Six wires pass from an outdoor terminal block through the wall of a cast pedestal. This part must close that window against water and hold the wires, so that a tug inside does not reach the terminals.

Take the wall's outer face as datum. The window there is 20.9 x 5.9 mm with 2.5 mm corners, and it narrows inward at 2° a side. The wall is 4.8 mm thick at its thinnest. The terminal block's flat back lies on the datum face and covers the window, so nothing may stand proud. The wires are 1.4 mm across, in one row at 3.5 mm pitch, centred in the window. In the window they do not move in service, but inside the pedestal they twist as the head above pans through 350°, and this part is the fixed end of that twist. Fitting is by thumb, from outside. Quantity: 5,000 a year.

A soft plug that is larger than its window seals and grips in one piece. EPDM stands weather, and compression moulding forms the six holes with the plug.

At the outer face it measures 22 x 7 mm, about 0.5 mm a side over the window. It tapers at the same 2° as the wall, so the squeeze is even along its depth. The holes are 1.4 mm, the size of the wires; the squeeze closes the rubber onto them.

It is moulded 4.5 mm deep, less than the 4.8 mm wall, but rubber keeps its volume when squeezed. Its 573 mm³ find about 105 mm² of window round the wires, so it grows to about 5.5 mm and bulges some 0.7 mm into the hollow pedestal, where it has room. A 1 mm chamfer brings the inner end down to about 19.7 x 4.7 mm, which enters the window freely before the thumb has to push. The outer face is moulded flat. It too swells a little as the plug goes in, and the terminal block's back presses it flush.

CAD program (FreeCAD, mm):

```python
"""Harness grommet. Squeezed into the window behind the terminal block, it seals and grips the six cores."""

import math

import FreeCAD as App
import Part
from FreeCAD import Vector

CORE_DRAFT = 2
WINDOW_W = 20
WINDOW_H = 5
WIRE_D = 1.4
GROMMET_T = 4.5
GROMMET_SQUEEZE = 0.5
BLOCK_PITCH = 3.5


def rounded(length, width, radius, z):
    x = length / 2 - radius
    y = width / 2 - radius
    centres = [(x, y), (-x, y), (-x, -y), (x, -y)]
    arcs = [
        Part.makeCircle(radius, Vector(cx, cy, z), Vector(0, 0, 1), 90 * i, 90 * (i + 1))
        for i, (cx, cy) in enumerate(centres)
    ]
    edges = []
    for i, arc in enumerate(arcs):
        following = arcs[(i + 1) % 4]
        edges += [arc, Part.makeLine(arc.Vertexes[-1].Point, following.Vertexes[0].Point)]
    return Part.Wire(edges)


def drafted(length, width, radius, z0, z1, angle):
    """A plan drawn at z0 and carried to z1, narrowing on the way."""
    inset = abs(z1 - z0) * math.tan(math.radians(angle))
    start = rounded(length, width, radius, z0)
    end = rounded(length - 2 * inset, width - 2 * inset, radius - inset, z1)
    return Part.makeLoft([end, start], True, True)


def at_height(shape, z):
    return [e for e in shape.Edges if abs(e.BoundBox.ZMin - z) + abs(e.BoundBox.ZMax - z) < 1e-3]


grommet = drafted(
    WINDOW_W + 1 + 2 * GROMMET_SQUEEZE,
    WINDOW_H + 1 + 2 * GROMMET_SQUEEZE,
    WINDOW_H / 2 + GROMMET_SQUEEZE,
    0,
    -GROMMET_T,
    CORE_DRAFT,
)
grommet = grommet.makeChamfer(2 * GROMMET_SQUEEZE, at_height(grommet, -GROMMET_T))
holes = [
    Part.makeCylinder(WIRE_D / 2, GROMMET_T + 2, Vector((i - 2.5) * BLOCK_PITCH, 0, -GROMMET_T - 1))
    for i in range(6)
]
grommet = grommet.cut(holes)

result = grommet
Part.show(result)
```
